This is the roof of a home generator that stands in driving rain. One person lifts it for service.

Datum: middle of the lid's underside when shut, 722 mm above the floor; x right, y to the rear.
- Walls below: ends at x ±590, rear at y 316. The front panel's top edge is bowed, about y -332 in the middle and -312 at the corners.
- A soft seal, 19 mm wide with a flat glue face of 11, goes round the underside and needs a flat seat.
- Two hinge frames at x -420 and 322, and a catch between them at the front, are bonded inside.
- A breaker handle reaches 54 mm above the datum at x 397, y 160.
- The closed generator may measure 1300 x 750 x 900 mm high.
- Water that gets inside must drain outside the seal.
- 20,000 a year.

The lid must shed rain, seat a seal and stay light. I draw it in one piece from 1.9 mm aluminium 5052, so it has no seams, and with bonded frames no screw pierces the roof. Its area is about 1.18 x 0.67 + 3.7 x 0.1 = 1.16 m², which makes 1.16 x 1.9 x 2.7 = 6 kg.

It is 1182 x 666 mm and 95 high, so the closed set is 722 + 95 = 817 high. The breaker handle keeps nearly 40 mm of air. From a level middle the crown falls about 16 mm toward front and rear.

The skirt's edge is turned in to 21 mm, which gives the seal a flat seat. It can't be drawn so, as the punch couldn't leave past a turned-in rim; it is rolled in after the draw and before coating. The bend, 3 mm inside, stretches the outer face by about 0.95 / 3.95 = 24%, which would crack paint already on it.

That rim would also hold water. Six notches, two in front and two at each end, cut through its outer corner and drain it outside the seal.

The model, in FreeCAD:

```python
"""Lid."""

import math
import FreeCAD as App
import Part
from FreeCAD import Vector

GAUGE_14 = 1.9
LID_L = 1182
LID_W = 646
LID_H = 95
LID_T = GAUGE_14
LID_SKIRT = 28
LID_INSET = 26
LID_EAVES = 79
LID_FLAT = 150
LID_FACETS, LID_CORNER, LID_KNEE_R, LID_BLEND, LID_CROWN_R = (40, 26), 24, 30, 20, 600
LID_BOW, LID_BOW_X, LID_BOW_R = 20, 250, 3000
NOTCH_X, NOTCH_Y = 489, 226
RIM_W, RIM_R = 21, 3  # the rim is turned in, as a seat for its seal
SEAL_CORNERS = (75, 48)
X, Y, Z = Vector(1, 0, 0), Vector(0, 1, 0), Vector(0, 0, 1)
SIDES = (-1, 1)


def rounded(corners, radii):
    """A closed wire through the corners, each rounded by its radius."""
    turns = []
    for i, (c, r) in enumerate(zip(corners, radii)):
        if not r:
            turns.append((c, None, c))
            continue
        u = (corners[i - 1] - c).normalize()
        v = (corners[(i + 1) % len(corners)] - c).normalize()
        half = u.getAngle(v) / 2
        reach = r / math.tan(half)
        turns.append((c + u * reach, c + (u + v).normalize() * (r / math.sin(half) - r), c + v * reach))
    edges = []
    for i, (start, middle, end) in enumerate(turns):
        if middle is not None:
            edges.append(Part.Arc(start, middle, end).toShape())
        edges.append(Part.LineSegment(end, turns[(i + 1) % len(turns)][0]).toShape())
    return Part.Wire(edges)


def both_sides(half):
    """The points of an outline that is symmetric about u = 0."""
    return [*half, *[(-u, v, r) for u, v, r in half[::-1]]]


def beside(points, gap, closed=False):
    """The line that runs gap to the left of the points."""
    corners, shifted = [Vector(p[0], p[1], 0) for p in points], []
    for i, c in enumerate(corners):
        before, after = c - corners[i - 1], corners[(i + 1) % len(corners)] - c
        if not closed:
            before, after = (after if i == 0 else before), (before if i == len(corners) - 1 else after)
        m, n = Z.cross(before).normalize(), Z.cross(after).normalize()
        p = c + (m + n) * (gap / (1 + m.dot(n)))
        shifted.append((p.x, p.y))
    return shifted


def inset_outline(points, inset, z=0):
    """A wire that much within a convex, anticlockwise outline of (u, v, radius)."""
    corners = [Vector(u, v, z) for u, v in beside(points, inset, closed=True)]
    return rounded(corners, [p[2] - inset for p in points])


def lid_section(under):
    """Rim, knee, eaves and crown of the lid as (inset, z), that much under its outer face."""
    return beside([(0, 0), (0, LID_SKIRT), (LID_INSET, LID_EAVES), (LID_W / 2 - LID_FLAT, LID_H), (LID_W / 2, LID_H)], -under)[:4]


LID_PLAN = both_sides([(LID_BOW_X, -LID_W / 2 - LID_BOW, LID_BOW_R), *[(LID_L / 2, s * LID_W / 2, r) for s, r in zip(SIDES, SEAL_CORNERS)]])  # with the radii that the rim seal follows


def lid_ring(inset, under, z):
    """The lid's plan, bowed at the front; the facets of its corners keep their width up the slope."""
    plan = [Vector(u, v, 0) for u, v in beside(LID_PLAN, inset - under, closed=True)]
    half = [(plan[0].x, plan[0].y, LID_BOW_R)]
    for i, facet in enumerate(LID_FACETS, 1):
        for s in SIDES:
            p = plan[i] + (plan[i + s] - plan[i]).normalize() * facet
            half.append((p.x, p.y, LID_CORNER))
    return inset_outline(both_sides(half), under, z)


def lid_form(under):
    (rim, _), (_, knee), eaves, crown = lid_section(under)
    half = LID_W / 2
    slope = (crown[1] - eaves[1]) / (crown[0] - eaves[0])
    edge = eaves[1] - (eaves[0] + LID_BOW) * slope

    rings = [lid_ring(rim + max(z - knee, 0) * LID_INSET / (LID_EAVES - LID_SKIRT), under, z) for z in (under, knee, crown[1] + 1)]
    form = Part.makeLoft(rings, True, True)

    roof = both_sides([(half + LID_BOW + 1, -1, 0), (half + LID_BOW, edge, 0), (half - crown[0], crown[1], LID_CROWN_R - under)])
    roof_wire = rounded([Vector(-LID_L, y, z) for y, z, r in roof], [r for y, z, r in roof])
    form = form.common(Part.Face(roof_wire).extrude(X * (2 * LID_L)))

    form = form.makeFillet(LID_BLEND - under, [e for e in form.Edges if e.BoundBox.ZMin > knee + 1])
    form = form.makeFillet(LID_KNEE_R - under, [e for e in form.Edges if abs(e.CenterOfMass.z - knee) < 1e-3])
    return form.makeFillet(RIM_R + LID_T - under, [e for e in form.Edges if abs(e.CenterOfMass.z - under) < 1e-3])


def notch(centre, across, wide, high, r, way):
    corners = [centre + across * (u * wide / 2) + Z * (v * high / 2) for u, v in ((-1, -1), (1, -1), (1, 1), (-1, 1))]
    return Part.Face(rounded(corners, [r] * 4)).extrude(way)


def lid_notches():
    """One near each end of the lid's front."""
    return [notch(Vector(s * NOTCH_X, -LID_W / 2 - LID_BOW, 0), X, 16, 8, 2, Y * LID_BOW) for s in SIDES]


def end_notches():
    return [notch(Vector(s * (LID_L / 2 - 6), t * NOTCH_Y, 0), Y, 8, 8, 3, X * (s * LID_L / 2)) for s in SIDES for t in SIDES]


lid = lid_form(0).cut(lid_form(LID_T))
lid = lid.cut(Part.Face(inset_outline(LID_PLAN, RIM_W)).extrude(Z * LID_T))

# the notches that drain the rim outside its seal
for tool in lid_notches() + end_notches():
    lid = lid.cut(tool)

result = lid
Part.show(result)
```
